A flatbed laser cutter of 1,000 kg, carrying up to 150 kg of sheet, stands on eight levelling feet and rolls on eight castors; this part joins one of each to the welded frame, and 960 are needed a year. Measured from its centre along an 80 x 80 x 4 mm steel tube, the foot's M16 stem stands 65 mm to one side and the castor's M12 stem, 20 mm long, 65 mm to the other, each entering a 20 mm hole in the tube's underside, which is flat over 64 mm and lies 102 mm above the floor. The castor measures 85.5 mm from seat to tread and must hang clear while the feet carry; allow 2.8 kN on a foot, when only four bear, and 2 kN on a castor.

The 4 mm tube wall is too thin to hold an M16 stem, so the threads go into a plate welded under it. I cut it from 12 mm S235, which welds readily to the tube. At 2.8 kN the thread's core cylinder sees 2,800 / (π × 13.8 × 12) = 5.4 MPa.

The castor sets the upper limit on thickness: 102 − 12 − 85.5 leaves 4.5 mm under its wheel. Its 20 mm stem still fills the whole thread.

The plate is 50 mm wide, which leaves 7 mm of flat tube on each side for the weld. At 200 mm long it has 35 mm from each thread's centre to the end. The corners are rounded to 6 mm. The outline and core holes are laser-cut, the threads are tapped in a jig, and the plate is powder-coated with the frame after welding. Both threads stay open in the oven, as the tube's ends are welded shut and it has no other vents; a tap then clears the powder from them.

The model, in build123d:

```python
"""Foot plate."""

from build123d import *

FOOT_PLATE = (50, 200, 12)
FOOT_SPREAD = 65
ADD, CUT = Mode.ADD, Mode.SUBTRACT
ACROSS = {"x": Plane.YZ, "y": Plane.XZ, "z": Plane.XY}


def rectangles(centres, wide, high, radius=0):
    with BuildSketch() as sketch:
        with Locations(*centres):
            RectangleRounded(wide, high, radius) if radius else Rectangle(wide, high)
    return sketch.sketch


def circles(centres, d):
    with BuildSketch() as sketch:
        with Locations(*centres):
            Circle(d / 2)
    return sketch.sketch


def prism(axis, sketch, span, mode=ADD):
    """Extrudes a sketch, drawn on the other two axes, over a span of this one."""
    low, high = sorted(span)
    plane = ACROSS[axis].offset(-high if axis == "y" else low)
    extrude(plane * sketch, amount=high - low, dir=plane.z_dir, mode=mode)


def holes(axis, centres, d, span):
    prism(axis, circles(centres, d), span, CUT)


with BuildPart() as part:
    prism("z", rectangles([(0, 0)], *FOOT_PLATE[:2], 6), (0, -FOOT_PLATE[2]))
    holes("z", [(0, FOOT_SPREAD)], 16, (0, -FOOT_PLATE[2]))
    holes("z", [(0, -FOOT_SPREAD)], 12, (0, -FOOT_PLATE[2]))

result = part.part
```
